Under a small lithium pouch cell sits a steel plate of 18 × 12 × 0.3 mm, by which a magnet holds the pack on an insect. The part wanted here joins the two and protects the cell from the plate's cut edges. The cell's taped underside is flat over 29 × 14 mm. The plate is centred across it, with its front edge 0.5 mm behind the cell's front end. Lifting the pack off pulls on the joint with 0.6 N, many times over. Mass and height are both scarce: allow 1 mm between plate and cell. Twenty a year are needed, for dry indoor use.

Joining and cushioning can be one piece: double-sided foam tape with acrylic adhesive. The pull of 0.6 N over the plate's 216 mm² is only 2.8 kPa, so the adhesive is lightly loaded.

The piece is 19 × 13 mm, 0.5 mm larger than the plate all round. That margin puts foam, not a steel edge, against the cell if the pack is pressed or tilted. It still lies wholly on the cell's flat underside. A thickness of 0.5 mm uses half the height allowed.

Laser cutting from sheet suits 20 pieces a year, as it needs no die. The corners have a 0.5 mm radius, so they are less likely to lift than sharp ones.

The model, in build123d:

```python
"""Cushion."""

from build123d import *

SHEET_CORNER = 0.5
KEEPER_L = 18.0
KEEPER_W = 12.0
CUSHION_T, CUSHION_LAP = 0.5, 0.5  # foam tape, a little larger than the keeper, whose edges it keeps off the soft cell
length = KEEPER_L + 2 * CUSHION_LAP
width = KEEPER_W + 2 * CUSHION_LAP
thickness = CUSHION_T

with BuildPart() as sheet:
    with BuildSketch():
        RectangleRounded(length, width, SHEET_CORNER)
    extrude(amount=thickness)

result = sheet.part
```
